A water spray bar hangs under the two lift arms of a crawler's cleaning head. Each arm needs a fixed half-holder for it.

- The bar is a 28 mm tube. Its axis runs across the robot, 30 mm below the arm's lower edge.
- That edge is 10 thick and flat for about 60 mm along the robot.
- A removable cap closes the holder from below, 1 mm short of touching. Its two M6 screws stand 21 to each side of the bar's axis and reach 10.5 in.
- The bar must turn for aiming, then stay put.
- Along the bar there is room from 85 to 200 mm from the robot's middle. The arm's inner face is at 90.5.
- If the bar catches while the robot drives, each holder takes 750 N fore or aft.
- Oily sludge and water.

24 a year.

Since the bar has to be aimed and removed, the holder is a split clamp, and this half stays on the arm. It is milled from a stainless 316 block and welded to the arm's edge. The threads are cut after welding, so that heat can't spoil them.

The block is 56 long, 30 wide and reaches 30 up from the bar's axis, which brings its top to the arm. Its half-round seat matches the 28 mm tube. The lower face stops 0.5 short of the axis, so the screws pinch the tube before the halves meet.

The M6 threads are 14 deep, with 4 mm of metal between them and the seat. The block stands flush with the arm's inner face, which leaves a ledge of 20 outside for the weld, and its rounded corners leave 52 of its length on the edge. A 750 N push, 30 below the arm, puts 22.5 Nm on the weld. A fillet with a 3 mm throat along the outer side alone would take that at 22,500 / (3 x 52² / 6), or about 17 MPa, far below the 200 MPa or so at which 316 yields.

CAD program (CadQuery, mm):

```python
"""Arm saddle.

The origin lies on the bar's axis, in the middle of the block's width, 105.5 from the robot's middle. x runs along the robot, y up to the arm and z along the bar.
"""

import cadquery as cq

BAR_D = 28
CLAMP_L = 56
CLAMP_W = 30
SADDLE_H = 30
CLAMP_SLIT = 1
CLAMP_SCREW_X = 21
COARSE = {3: 0.5, 4: 0.7, 5: 0.8, 6: 1, 8: 1.25, 10: 1.5, 12: 1.75}
SIDES = (-1, 1)  # behind and ahead of the bar's axis


def tapped(body, places, d, depth):
    """A blind thread down from each current place, drilled three pitches deeper."""
    thread = places.circle(d / 2).extrude(-depth)
    drill = places.circle((d - COARSE[d]) / 2).extrude(-(depth + 3 * COARSE[d]))
    return body.cut(thread).cut(drill)


def clamp_half(height):
    return (
        cq.Workplane("XY")
        .box(CLAMP_L, height - CLAMP_SLIT / 2, CLAMP_W, centered=(True, False, True))
        .translate((0, CLAMP_SLIT / 2, 0))
        .edges("|Z and >Y")
        .fillet(2)
        .cut(cq.Workplane("XY").circle(BAR_D / 2).extrude(CLAMP_W, both=True))
    )


block = clamp_half(SADDLE_H)
screws = cq.Workplane("XZ", origin=(0, CLAMP_SLIT / 2, 0)).pushPoints(
    [(side * CLAMP_SCREW_X, 0) for side in SIDES]
)
block = tapped(block, screws, 6, 14)

result = block
```
